- Seals a plastic terminal box on the flat side of a servo motor against water jets (IP65).
- Datum: centre of the box; x along the motor, y across.
- Box rim: 27 × 23 mm outside, corners R0.9, 1.8 mm wide. It stops 0.8 mm above the metal.
- Two stops, 4 mm across, at y = ±9 mm, each in a boss 6.6 mm across with a screw through it. Water may reach these screws; their holes in the housing are blind.
- Inside, a plastic bush lies on the metal, centred at x = 7.3 mm, 6 mm along x and 14.9 mm across. It must stay uncovered.
- Motor side up to 90 °C.
- Quantity: 20,000 a year.

The gap is fixed at 0.8 mm, so a 1 mm sheet is squeezed by a fifth. A flat shape like this needs only a steel-rule die, and NBR suits the warm housing.

The seal line passes inside the two screws. Each stop lies in a slot 4.2 mm wide that is open to the outer edge, and the rubber runs round it on the inner side. Water that follows a screw ends in a blind hole and never gets into the box. The narrowest squeezed land is there, about 1.2 mm between slot and boss edge.

The web is 2.5 mm wide, more than the 1.8 mm rim. The bush sets that limit: it reaches x = 10.3 mm, and the gasket's opening ends at 11 mm, 0.7 mm clear of it. The squeeze spreads the rubber inward by about 0.2 mm, and a steel-rule die cuts to about ±0.25 mm, which still leaves about 0.25 mm. With a web of 3.1 mm the opening would clear the bush by only 0.1 mm, and the gasket could overlap it by some 0.3 mm. At 2.5 mm the web still covers the whole rim and the land round the stops.

The part in CadQuery (millimetres):

```python
"""Box gasket."""

import math
import cadquery as cq

POWER_BOX = (27, 23, 14.3)
BOX_SCREW_Y = 9
BOX_STOP_D = 4
GASKET_T = 1
GASKET_WEB = 2.5  # keeps the opening 0.7 clear of the bush
BOX_SCREWS = [(0, BOX_SCREW_Y), (0, -BOX_SCREW_Y)]

long, wide = POWER_BOX[:2]
opening = (
    cq.Workplane("XY")
    .rect(long - 2 * GASKET_WEB, wide - 2 * GASKET_WEB)
    .extrude(GASKET_T)
    .edges("|Z")
    .fillet(0.8)
)
bosses = (
    cq.Workplane("XY")
    .pushPoints(BOX_SCREWS)
    .circle(BOX_STOP_D / 2 + 0.1 + GASKET_WEB)
    .extrude(GASKET_T)
)
slots = (
    cq.Workplane("XY")
    .pushPoints([(x, y + math.copysign(2, y)) for x, y in BOX_SCREWS])
    .slot2D(4 + BOX_STOP_D + 0.2, BOX_STOP_D + 0.2, 90)
    .extrude(GASKET_T)
)
gasket = (
    cq.Workplane("XY")
    .rect(long, wide)
    .extrude(GASKET_T)
    .edges("|Z")
    .fillet(0.9)
    .cut(opening.cut(bosses))
    .cut(slots)
)

result = gasket
```
